Inside a robot's hollow column, two hydraulic hose tees need a firm hold where the rising hoses branch. Take the column's axis and the flange face at its foot as datum. The tees stand 14 mm either side of centre, 50 mm above the flange. Each has an M16 bulkhead stem pointing outward, with a shoulder 64 mm from the axis and a 22 mm hexagon nut beyond it. The flange has two M6 threads, 84 mm out and 18 mm either side of centre. The column's bore is 207 mm. Hoses pull each tee down with up to 25 N on the axis. Two a year, in oily air.

An angle bent from 3 mm DC01 sheet does this with one bend and four holes, all cut by laser. The upright stands with its inner face at 64 mm, against the tees' shoulders. Its two 16.5 mm holes, 28 mm apart, let the M16 stems through.

The pull acts 64 mm from the upright: 50 N makes 3.2 N m. The weakest line runs through the two holes, where 27 mm of the 60 mm width is left, and sees about 77 MPa. That is well under the sheet's yield.

The foot points outward, so its M6 screws are clear of the hoses. It ends 96 mm from the axis, and its corners reach a radius of 100.6 mm, inside the 103.5 mm of the bore. The bend's inside radius equals the sheet's thickness.

The part in FreeCAD (millimetres):

```python
"""Tee bracket. The column's axis is x = y = 0, and x points outward; z counts from the floor, and the flange face is at z = 666."""

import FreeCAD as App
import Part
from FreeCAD import Vector
from math import sqrt

TURN_SIDE, BEND_SIDE = 1, -1  # here only the two sides of centre, along y
SIDES = (TURN_SIDE, BEND_SIDE)
DECK = 700
PANEL_T = 3.04
COLUMN_Z = (660, 1070)
TEE_BRACKET_X, TEE_SCREWS = 64, [(84, y) for y in (-18, 18)]
HOSE_HOLE_Z = DECK + 16
SUPPLY_PORT = (14, 16)
X, Y, Z = Vector(1, 0, 0), Vector(0, 1, 0), Vector(0, 0, 1)


def folded(x, z, end_x, end_z, t, start, end):
    """Sheet bent along the outside corner (x, z), with an inside radius of one thickness."""
    cx, cz = x + 2 * t, z + 2 * t

    def point(u, v):
        return Vector(u, start, v)

    def bend(r):
        d = r / sqrt(2)
        return Part.Arc(point(cx - r, cz), point(cx - d, cz - d), point(cx, cz - r)).toShape()

    edges = [
        Part.makeLine(point(x, end_z), point(x, cz)),
        bend(2 * t),
        Part.makeLine(point(cx, z), point(end_x, z)),
        Part.makeLine(point(end_x, z), point(end_x, z + t)),
        Part.makeLine(point(end_x, z + t), point(cx, z + t)),
        bend(t),
        Part.makeLine(point(x + t, cz), point(x + t, end_z)),
        Part.makeLine(point(x + t, end_z), point(x, end_z)),
    ]
    return Part.Face(Part.Wire(edges)).extrude(Y * (end - start))


def make_tee_bracket():
    foot = COLUMN_Z[0] + 6
    part = folded(TEE_BRACKET_X, foot, TEE_BRACKET_X + 32, HOSE_HOLE_Z + 16, PANEL_T, -30, 30)
    holes = [Part.makeCylinder(16.5 / 2, PANEL_T + 2, Vector(TEE_BRACKET_X - 1, s * SUPPLY_PORT[0], HOSE_HOLE_Z), X) for s in SIDES]
    holes += [Part.makeCylinder(6.6 / 2, PANEL_T + 2, Vector(x, y, foot - 1), Z) for x, y in TEE_SCREWS]
    return part.cut(holes)


result = make_tee_bracket()
Part.show(result)
```
